- Keeps dust and splashes (IP54) out of the connector box on a robot's base. The box has two flat joints, both machined or flat plate: base to housing, and housing to cover.
- Datum: middle of the joint, x across, y up. The housing is 340 × 216 mm with 12 mm corners; its wall is 14 mm, with bosses of 24 mm at all screws.
- Base to housing: M6 screws at (±78, ±92) and (±156, 0). The base's opening is 292 × 146 mm.
- Housing to cover: M6 screws at (±156, ±92) and (0, ±92).
- Cables pass through both joints, and the rear of a plug insert, 34 × 104 mm, through the outer one.
- Greasy hands and gear grease get on it.
- The cover comes off for service; both joints need one seal each, for 150 robots a year.

Both joints share one outline, so one gasket with both screw patterns serves twice, and the fitter cannot take the wrong one. In each joint six of its twelve 6.6 mm holes hold screws; the others stay covered by the parts.

The outline follows the housing, 340 × 216 mm. The opening follows the base's, 292 × 146 mm, which leaves bands 24 mm wide at the sides and 35 mm above and below. That is wide enough to surround every screw hole with rubber: at the top and bottom rows, 12.7 mm remains outside the hole and 15.7 mm inside.

The sheet is 2 mm thick, so it can take up small errors of the faces between the screws. NBR stands up to grease.

It is laser-cut from sheet, with no die to pay for at 300 a year.

CAD program (CadQuery, mm):

```python
"""Box gasket."""

import cadquery as cq

CLEAR = {4: 4.5, 6: 6.6, 8: 9, 10: 11, 12: 13.5, 16: 17.5, 20: 22}


def corners(x, y):
    return [(x, y), (-x, y), (-x, -y), (x, -y)]


BOX_WIDE = 340
BOX_WALL = 24
BOX_OPENING = (BOX_WIDE - 2 * BOX_WALL, 146)
BOX_SPOTS, COVER_SPOTS = corners(78, 92) + [(156, 0), (-156, 0)], corners(156, 92) + [(0, 92), (0, -92)]  # housing to base, and cover to housing
HOUSING = (BOX_WIDE, 216)
GASKET = 2


def rounded_plate(size, corner, thick):
    return cq.Workplane("XY").rect(*size).extrude(thick).edges("|Z").fillet(corner)


result = (
    rounded_plate(HOUSING, 12, GASKET)
    .cut(rounded_plate(BOX_OPENING, 12, GASKET))
    .faces(">Z")
    .workplane(origin=(0, 0, GASKET))
    .pushPoints(BOX_SPOTS + COVER_SPOTS)
    .hole(CLEAR[6])
)
```
